- Carries one valve in a stack, links it to shared air galleries and holds two 8 mm tube cartridges.
- Datum: left face x 0, underside z 0, front y 3. Pitch 12.7 mm.
- Valve, centred, sole z 42.8: ports 5, 4, 1, 2, 3 (6.6 × 3.6 mm) from y 33 at 6.5 mm pitch; pilot feed 3.1 mm left, y 72.2; vents y 82, 96.5; plug y 89.25; M2 screws y 12, 70, in pressed-in inserts 3 mm across, 4 long.
- Front cartridges: 10.8 mm across, 17 deep, z 29.3 (port 4) and 14.1 (port 2), stapled from above.
- Gasketed galleries, y/z: supply 21.5–48.5/16.5–26.5 (notched); exhaust 5 22–35.5/33.5–39.5; exhaust 3 56.5–65.5/28–39.5; pilot air 56.5–73.5/22–36.5 (L-shaped); pilot exhausts 76–83.5/26–39.5 and 95–103.5/34.5–39.5.
- Dry circuit board: 26 mm wide, z 16.4.
- M4 tie rods, 700 N each: 29/24.5, 99.5/29.5, 68/7.
- Left neighbour's pips: 3.9 mm, 24/5.6 and 102.5/6.6.
- 7 bar, proof 21.
- −5 to 50 °C; 60,000 yearly.

Crossing air passages at 60,000 a year point to injection moulding; PA6-GF30 gives the stiffness to stand between the tie rods.

The galleries are cored from both side faces and meet in the middle, so each core tapers over only 6.35 mm. Ports drop from the top to different depths: 5 and 3 into the exhausts, 1 into supply. Ports 4 and 2 meet passages, 6.4 × 4 mm at their start, that run back from the cartridges.

The cartridges leave (12.7 − 10.8)/2 = 0.95 mm of wall on each side. That is too thin for closed slots, so the slots for the locking staple open to the side faces.

The right face has a 1.2 mm gasket recess and two 3.9 mm pips. The left face has one round hole and one slot for the left neighbour's pips, so small pitch errors do not jam them.

One fault remains: the upper cartridge bore touches the recess's corner and leaves a slit of about 0.1 × 2 mm, where port 4 seeps. A shorter cartridge and bore must restore that wall before tooling.

CAD program (build123d, mm):

```python
"""Wide base."""

from build123d import *

DRAFT = 0.5
DEPTH = 107
WEB = 1.2
VALVE_WEB = 0.8
BOARD = 1.6
BOARD_X = 1.1
PIP_D, PIP_L = 4, 3.8  # pips line each base up with the next before their connectors meet
PIP_SLOT = PIP_D + 0.8  # one pip of each pair has room along the line between the two
BASE_BOARD_Z = 16.4
NARROW = 10.6
WIDE = 12.7
FRONT, DECK, LEDGE = 3, 42, 43.5
SMALL = dict(tube=4, body=8, ring=7.6, groove=6.2, zs=(30, 12.2))  # ISO 14743 push-in ports
MEDIUM = dict(tube=8, body=10.8, ring=12, groove=9.2, zs=(29.3, 14.1))
PORT_DEPTH = 17
STAPLE_Y = 6
STAPLE_WIRE = 1.2
PILOT_YS = (82, 96.5)
CONTACT_Y, SHROUD = sum(PILOT_YS) / 2, 3.2  # middle and half width of a valve's plug
EXHAUST_5 = [(22, 33.5), (35.5, 33.5), (35.5, 39.5), (22, 39.5)]
SUPPLY_1 = [(21.5, 16.5), (48.5, 16.5), (48.5, 26.5), (33.5, 26.5), (33.5, 20), (24.3, 20), (24.3, 26.5), (21.5, 26.5)]
EXHAUST_3 = [(56.5, 28), (65.5, 28), (65.5, 39.5), (56.5, 39.5)]
PILOT_AIR = [(56.5, 22), (73.5, 22), (73.5, 36.5), (68, 36.5), (68, 25.5), (56.5, 25.5)]
PILOT_EXHAUSTS = [(76, 26), (83.5, 26), (83.5, 39.5), (76, 39.5)], [(95, 34.5), (103.5, 34.5), (103.5, 39.5), (95, 39.5)]  # 82 and 84
DUCT = [(CONTACT_Y + s * u, z) for s in (1, -1) for u, z in [(12.1, 14), (12.1, 23.5), (3.7, 23.5), (3.7, 39.5)][::s]]  # dry: boards and plugs only
GALLERIES = [EXHAUST_5, SUPPLY_1, EXHAUST_3, PILOT_AIR, *PILOT_EXHAUSTS]
BOARD_HALF = 13
STACK_SEAL = [(20, 15), (50, 15), (50, 20.5), (74.5, 20.5), (74.5, 12.5), (105, 12.5), (105, 41), (55, 41), (55, 28), (37, 28), (37, 41), (20, 41)]
RODS = [(29, 24.5), (99.5, 29.5), (68, 7)]
STACK_PIPS = [(24, 5.6), (102.5, 6.6)]
VALVE_Z = DECK + VALVE_WEB
CAP_Y = 9
MOUNT_YS = (12, 70)
PORT_PITCH, PORT_SLOT = 6.5, (6.6, 3.6)
PORT_YS = dict(zip((5, 4, 1, 2, 3), (33 + PORT_PITCH * k for k in range(5))))
PILOT_FEED = (-3.1, 72.2)
PLANES = {"X": Plane.YZ, "Y": Plane.XZ, "Z": Plane.XY}  # outlines across an axis are given in the other two coordinates
CORES = []  # the cored pockets, for the toolmaker


def rect(u0, u1, v0, v1, r=0):
    return poly([(u0, v0), (u1, v0), (u1, v1), (u0, v1)], r)


def poly(points, r=0):
    with BuildSketch() as outline:
        Polygon(*points, align=None)
        if r:
            fillet(outline.vertices(), r)
    return outline.sketch


def discs(d, *centres):
    with BuildSketch() as outline:
        with Locations(*centres):
            Circle(d / 2)
    return outline.sketch


def prisms(axis, a, b, outlines, draft=0, r=0):
    """The outlines extruded along the axis from a to b, narrowing by the draft, with the edges at b rounded by r."""
    sign, solids = -1 if axis == "Y" else 1, []
    plane = PLANES[axis].offset(sign * a)
    way = plane.z_dir * sign * (b - a)
    for face in (f for outline in outlines for f in outline.faces()):
        solid = Solid.extrude(face.moved(plane.location), way)
        sides = [f for f in solid.faces() if abs(f.normal_at().dot(plane.z_dir)) < 0.5]
        solid = solid.draft(sides, Plane(plane.origin, z_dir=way), draft) if draft else solid
        solids.append(solid.fillet(r, solid.faces().sort_by(Axis(plane.origin, way))[-1].edges()) if r else solid)
    return solids


def pad(axis, a, b, *outlines, draft=0, r=0, mode=Mode.ADD):
    add(prisms(axis, a, b, outlines, draft, r), mode=mode)


def core(axis, a, b, *outlines, draft=DRAFT, r=0):
    """A moulded pocket with its mouth at a and its floor at b, which meets the walls in a radius r."""
    pad(axis, a, b, *outlines, draft=draft, r=r, mode=Mode.SUBTRACT)
    CORES.append((axis, a, b, outlines, draft))


def pips(face, places):
    pad("X", face, face + PIP_L - 0.8, discs(PIP_D - 0.08, *places), draft=DRAFT)
    pad("X", face + PIP_L - 0.8, face + PIP_L, discs(PIP_D - 0.2, *places), draft=30)


def pip_slot(at):
    with BuildSketch() as outline:
        with Locations(at):
            SlotOverall(PIP_SLOT, PIP_D)
    return outline.sketch


def around(places, pattern):
    return [(x + u, y + v) for x, y in places for u, v in pattern]


def valve_xs(places, pitch):
    return [(k + 0.5) * pitch for k in range(places)]


def gallery_windows():
    return [poly(g, 0.5) for g in GALLERIES]


def board_slot():
    return rect(CONTACT_Y - BOARD_HALF - 0.1, CONTACT_Y + BOARD_HALF + 0.1, BASE_BOARD_Z, BASE_BOARD_Z + BOARD + 0.15)


def joint_face(length, board_x):
    """A base's right face. Its board slides into the slots of the duct up to their end, and the next base shuts it in"""
    core("X", length, board_x - 0.1, poly(DUCT, 0.5))
    core("X", length, board_x - 0.1, board_slot(), draft=0)
    core("X", length, length - WEB, poly(STACK_SEAL, 1), draft=0)
    core("Y", DEPTH, DEPTH - 2, rect(board_x + 1, length - 3, 10.5, 33, 1))
    pips(length, STACK_PIPS)


def base_block(length):
    pad("X", 0, length, poly([(FRONT, 0), (DEPTH, 0), (DEPTH, DECK), (CAP_Y - 0.4, DECK), (CAP_Y - 0.5, LEDGE), (FRONT, LEDGE)]))


def leg_x(port):
    return (port["groove"] + STAPLE_WIRE) / 2 - 0.1  # the staple's legs spring against the groove


def port_seats(port, xs, length):
    """Bores for the cartridges, and the slots for the staple that locks each pair; those near a side face are open to it."""
    core("Y", FRONT, FRONT + PORT_DEPTH, discs(port["body"], *[(x, z) for x in xs for z in port["zs"]]))
    inner, outer, groove = leg_x(port) - 0.8, leg_x(port) + 0.7, rect(STAPLE_Y - 0.7, STAPLE_Y + 0.7, 2, LEDGE - 1.3)
    core("X", length, xs[-1] + inner, groove)
    for x in xs:
        if x < NARROW:
            core("X", 0, x - inner, groove)
        else:
            for face in (0, LEDGE):
                core("Z", face, LEDGE / 2, rect(x - inner - 5, x - inner, STAPLE_Y - 0.8, STAPLE_Y + 1.8))
    core("Z", LEDGE, LEDGE - 1.5, *[rect(x - outer, x + outer, STAPLE_Y - 0.7, STAPLE_Y + 0.7) for x in xs], draft=0)


def valve_slots(xs, *ports):
    u, v = (size / 2 for size in PORT_SLOT)
    return [rect(x - u, x + u, PORT_YS[p] - v, PORT_YS[p] + v, 0.8) for x in xs for p in ports]


def plug_outline(half, x=0):
    return rect(x - half, x + half, CONTACT_Y - half, CONTACT_Y + half, 0.3)


def squeeze_limits(places, play=0):
    """The pads that a valve is screwed down on; their flat leaves room for a bead of its gasket"""
    return [(discs(4.6 + 2 * play, (0, 0)) & rect(-3, 3, -0.9 - play, 3)).moved(Pos(at)) for at in places]


places = 1
pitch = WIDE
port = MEDIUM
notch = 5

length, xs = places * pitch, valve_xs(places, pitch)
with BuildPart() as base:
    base_block(length)
    mounts = [(x, y) for x in xs for y in MOUNT_YS]
    pad("Z", DECK, VALVE_Z, *squeeze_limits(mounts))
    core("Z", VALVE_Z, VALVE_Z - 5, discs(3, *mounts), draft=0)
    savers = [rect(28, 64, 2.2, 9, 1), rect(56.5, 73, 12.5, 19.5, 1), rect(72, 98.5, 2.2, 11, 1)]
    for face in (0, length):
        core("X", face, length / 2, *gallery_windows(), *savers, discs(4.6, *RODS))
    joint_face(length, BOARD_X)
    core("X", 0, BOARD_X, poly(DUCT, 0.5), draft=0)
    core("X", 0, length - 2, pip_slot(STACK_PIPS[0]), discs(PIP_D, STACK_PIPS[1]))
    port_seats(port, xs, length)
    for ports, floor in (((5, 3), 38), ((1,), 25), ((4,), 28), ((2,), 11)):
        core("Z", DECK, floor, *valve_slots(xs, *ports))
    for p, z in ((4, 30), (2, 13)):  # working passages
        core("Y", FRONT + PORT_DEPTH, PORT_YS[p], *[rect(x - 3.2, x + 3.2, z - 2, z + 2, 1.9) for x in xs])
    core("Z", DECK, 35.5, discs(1.6, *around([(x, 0) for x in xs], [PILOT_FEED])))
    core("Z", DECK, 39, *[plug_outline(SHROUD + 0.1, x) for x in xs], discs(1.2, *[(x, y) for x in xs for y in PILOT_YS]))
    core("Z", DECK, 36.5, *[rect(x - pitch / 2 + 1.3, x + pitch / 2 - 1.3, 15.8, 19.5, 1) for x in xs])
    core("Z", DECK, 34.8, *[rect((k - 0.5) * pitch + 3, (k + 0.5) * pitch - 3, 9, 14.3, 1) for k in range(places + 1)])
    core("Z", 0, 6.5, *[rect(x - pitch / 2 + 1.3, x + pitch / 2 - 1.3, 9, 20, 1) for x in xs])
    core("Y", FRONT, FRONT + 5, discs(2.4, *[(x, 38.8) for x in xs]))  # seats for a label holder
    core("Y", FRONT, FRONT + 4.5, *[rect(x - notch / 2, x + notch / 2, -1, 4, 0.5) for x in xs])
    if port is SMALL:
        core("Y", FRONT, FRONT + PORT_DEPTH, *[rect(x - 4.3, x + 4.3, 17.6, 24.6, 1) for x in xs])
        core("Y", FRONT, FRONT + 0.5, discs(port["body"] + 0.4, *[(x, z) for x in xs for z in port["zs"]]), draft=0)  # lead-in

result = base.part
```
